- Gives a robot claw's finger its grip on balls, boxes and cans.
- Datum: the upper end of the finger's gripping face.
- Face, downward from there: 30 mm flat, a 36° hollow curve of 25.5 mm radius, then a straight 6 mm toe. The toe is 3 mm thick with a round end.
- Width: an 18 mm flat between two raised lips, which fade out along the toe.
- Opposite finger: the same shape. With both shut, the bare toes stay 2.2 mm apart.
- Load: 1.4 N press on each finger to pinch a 0.2 kg prize, which needs a friction of 0.7. Flat-sided prizes touch the toe first.
- The finger is smooth hard plastic.
- Used indoors; two a year.

Friction of 0.7 calls for rubber, and two pieces don't justify a mould. The pad is a plain strip cut from white self-adhesive EPDM sheet, laid on by hand; it bends to the curve by itself.

- Thickness is 1 mm. Two pads then fill 2.0 of the 2.2 mm between the shut toes, so the fingers close fully without pressing on each other.
- Width is 17 mm, which leaves 0.5 mm to each lip.
- It starts 5 mm below the face's upper end, follows the flat, the curve and the toe, goes round the toe's end and runs 6 mm up the back. Flat-sided prizes then meet rubber, not a hard edge, and the strip's end lies out of the grip, where prizes can't peel it.
- Along its middle the strip is 25 + 15.7 + 6 + 6.3 + 6 = 59 mm long.

The part in build123d (millimetres):

```python
"""Finger pad, as it lies on one of the two fingers when shut. The paddle is the blade that carries the finger's gripping face.

The origin is on the finger's pivot, at the middle of the pad's width: x points away from the other finger, y up, z across the width.
The upper end of the gripping face, the brief's datum, is at (19.9, -67.0, 0).
"""

from build123d import *

ELBOW = (21, -68)
PADDLE_T = 3
PADDLE_FLAT = 30
PADDLE_SLOPE = 48
CURL_R, CURL, PADDLE_TOE = 27, 36, 6  # the paddle curls inward and ends in a straight toe
PAD_W, PAD_T, PAD_FROM = 17, 1, 5  # rubber lines the dish and wraps round the toe, which meets flat-sided things


def paddle_line(inward=0, start=0):
    """The paddle's flat, curl and toe, this far inside its middle plane."""
    heading = Vector(1, 0).rotate(Axis.Z, 180 + PADDLE_SLOPE)
    with BuildLine(mode=Mode.PRIVATE) as line:
        flat = PolarLine(Vector(ELBOW) + heading * start + heading.rotate(Axis.Z, -90) * inward, PADDLE_FLAT - start, 180 + PADDLE_SLOPE)
        curl = JernArc(flat @ 1, heading, CURL_R - inward, -CURL)
        PolarLine(curl @ 1, PADDLE_TOE, 180 + PADDLE_SLOPE - CURL)
    return Wire(line.edges())


inside = paddle_line((PADDLE_T + PAD_T) / 2, PAD_FROM)
with BuildLine() as path:
    add(inside)
    nose = JernArc(inside @ 1, inside % 1, (PADDLE_T + PAD_T) / 2, 180)
    Line(nose @ 1, nose @ 1 + (nose % 1) * PADDLE_TOE)
with BuildPart() as pad:
    with BuildSketch(Plane(inside @ 0, (0, 0, 1), inside % 0)):
        Rectangle(PAD_W, PAD_T)
    sweep(path=Wire(path.edges()))

result = pad.part
```
